A hand-held puzzle cube turns about three square axes. One piece at its centre anchors the six screws that hold everything else in.

Datum: the cube's centre.

- Six thread-forming M3 × 0.5 screws come in along ±x, ±y and ±z. Their tips stand 3.0 mm from the datum, and the owner may drive them 1.1 mm deeper. They are threaded from the tip out to 10.5 mm.
- At least 5 mm of thread must engage.
- Each screw pulls outward with up to 10 N. It must keep its setting against 2 N·mm of drag, without glue, and be adjustable again and again.
- Sliding parts are drawn down to 9.8 mm from the datum on each axis, and come down to about 9.5 mm when the springs have taken up all the play.
- Silicone lubricant is present.
- 300,000 a year.

The screws have to form their own threads and then stay where the owner leaves them, so the core is nylon, whose grip on the formed thread resists the drag. It is injection moulded.

Six arms stand on a 10 mm ball and end 9 mm from the centre, 0.8 mm short of the sliding parts as drawn and about 0.5 mm short when the play is taken up. With the tips at 3 mm, each screw engages 6 mm. The arms are 6 mm across at the end, which leaves 1.5 mm of nylon round the screw. At 10 N that section carries 10 / 21 = 0.5 MPa.

The 2.5 mm bores run right through and meet in the middle, so no screw bottoms when it is driven 1.1 mm deeper. Four side pins in the mould shut on an upright one to form them. The arms taper by 1° for release, and 0.6 mm fillets join them to the ball.

The model, in CadQuery:

```python
"""Core. Six tapered arms, bored through. Each screw forms its own thread in the nylon, whose grip keeps it as set"""

import math

import cadquery as cq

DRAFT = 1
ROOT_R = 0.3
HUB_D, ARM_D, ARM_END, PILOT_D = 10, 6, 9, 2.5
AXES = [cq.Vector(1, 0, 0), cq.Vector(0, 1, 0), cq.Vector(0, 0, 1)]
FACES = [axis * side for axis in AXES for side in (1, -1)]

length = ARM_END - ARM_D / 2
base_r = ARM_D / 2 + length * math.tan(math.radians(DRAFT))
arms = [cq.Solid.makeCone(base_r, ARM_D / 2, length, face * (ARM_D / 2), face) for face in FACES]

core = cq.Workplane("XY").sphere(HUB_D / 2).union(cq.Workplane("XY").newObject(arms))

# the roots, where the arms meet the hub
core = (
    core.edges("%CIRCLE")
    .filter(lambda e: ARM_D / 2 + 0.01 < e.radius() < HUB_D / 2 - 0.01)
    .fillet(2 * ROOT_R)
)

for plane in ("YZ", "XZ", "XY"):
    core = core.cut(cq.Workplane(plane).circle(PILOT_D / 2).extrude(ARM_END + 1, both=True))

result = core
```
